We need 5,000 upper decks a year for a 70 g indoor racing quadcopter. The deck lies on four posts with M2 threads at x ±14.25, y ±14.25 mm from its centre, x forward. Propellers sweep 60 mm discs about x ±39, y ±39, with their tips as low as 1.7 mm above the post tops. A camera with boards 21 mm wide stands through the front of the deck and rocks by hand from 0 to 20 degrees on the deck's lower edge at x 10, pulled back against it with about 4 N. Two straps, 3.6 mm wide, are locked round the deck at x -5.7, one each side, and form a roll hoop; a flipped landing may push on each with an estimated 11 N. A 2 g receiver, 28.5 x 23 mm, hangs on tape below, centred at x -9.7.

The spans are short, 28.5 mm between posts, so light phenolic laminate does at 1.5 mm, half the density of aluminium. It is routed from sheet, and every feature is a plain cut through.

The front corners are rounded about the post holes at 3.4 mm radius, which keeps them 1.6 mm outside the propeller discs. A notch 22 mm wide leaves the camera boards 0.5 mm each side, and its straight back edge at x 10 is the edge on which the camera rocks.

The sides are waisted to y 13.2 and the windows begin at y 10, which leaves rails 3.2 mm wide for the straps. Taken as simply supported between posts, a rail under 11 N sees about 66 N mm / 1.2 mm³ = 55 MPa, roughly half of what the laminate bears in bending. Between the windows a 4.6 mm spine remains, with webs spreading from it, as a surface for the receiver's tape.

The part in OpenSCAD (millimetres):

```openscad
// Top plate.

$fn = 180;

PLATE = 1.5;
POST_PITCH = 28.5;
SCREW_HOLE = 2.2;
WAIST_Y = 13.2;
RAIL_Y = 10;
SPINE_Y = 2.3;
NOTCH_X = 10;
NOTCH_Y = 11;
ROOF_CORNERS = [
    [-28.2, 0, 18.6], [-14.6, 18.7, 2.9], [-9.1, WAIST_Y, 3], [1.4, WAIST_Y, 20],
    [17.6, 19.1, 3.4], [17.6, NOTCH_Y, 3], [NOTCH_X, NOTCH_Y, 1.2]
];
SIDE_WINDOW = [[-8.6, SPINE_Y, 1.5], [-0.8, SPINE_Y, 1.5], [5.8, RAIL_Y, 1.2], [-13.6, RAIL_Y, 1.2]];
TAIL_WINDOW = [[-23, 0, 19], [-19.7, 9.6, 1.3], [-12.4, 0, 3]];
POSTS = [for (s = [[1, 1], [1, -1], [-1, -1], [-1, 1]]) s * POST_PITCH / 2];

function xy(c) = [c.x, c.y];
function unit(v) = v / norm(v);

// The arc of radius r that rounds corner p between its neighbours a and b.
function corner_arc(a, p, b, r) =
    let (
        u = unit(a - p),
        v = unit(b - p),
        half = acos(u * v) / 2,
        centre = p + unit(u + v) * r / sin(half),
        start = p + u * r / tan(half) - centre,
        from = atan2(start.y, start.x),
        sweep = (cross(v, u) > 0 ? 1 : -1) * (180 - 2 * half),
        steps = max(2, ceil($fn * abs(sweep) / 360))
    )
    [for (i = [0:steps])
        let (t = from + sweep * i / steps)
        centre + r * [cos(t), sin(t)]];

// A face through corners [x, y, radius].
module rounded(corners) {
    n = len(corners);
    polygon([
        for (i = [0:n - 1])
            each corner_arc(
                xy(corners[(i + n - 1) % n]),
                xy(corners[i]),
                xy(corners[(i + 1) % n]),
                corners[i][2]
            )
    ]);
}

// The corners of a left half, followed by those of the right.
function both_sides(corners) = concat(
    corners,
    [for (i = [len(corners) - 1:-1:0])
        let (c = corners[i])
        if (c.y != 0) [c.x, -c.y, c[2]]]
);

module plate() {
    linear_extrude(PLATE)
        difference() {
            rounded(both_sides(ROOF_CORNERS));
            rounded(both_sides(TAIL_WINDOW));
            for (side = [1, -1])
                scale([1, side])
                    rounded(SIDE_WINDOW);
            for (p = POSTS)
                translate(p)
                    circle(d = SCREW_HOLE);
        }
}

plate();
```
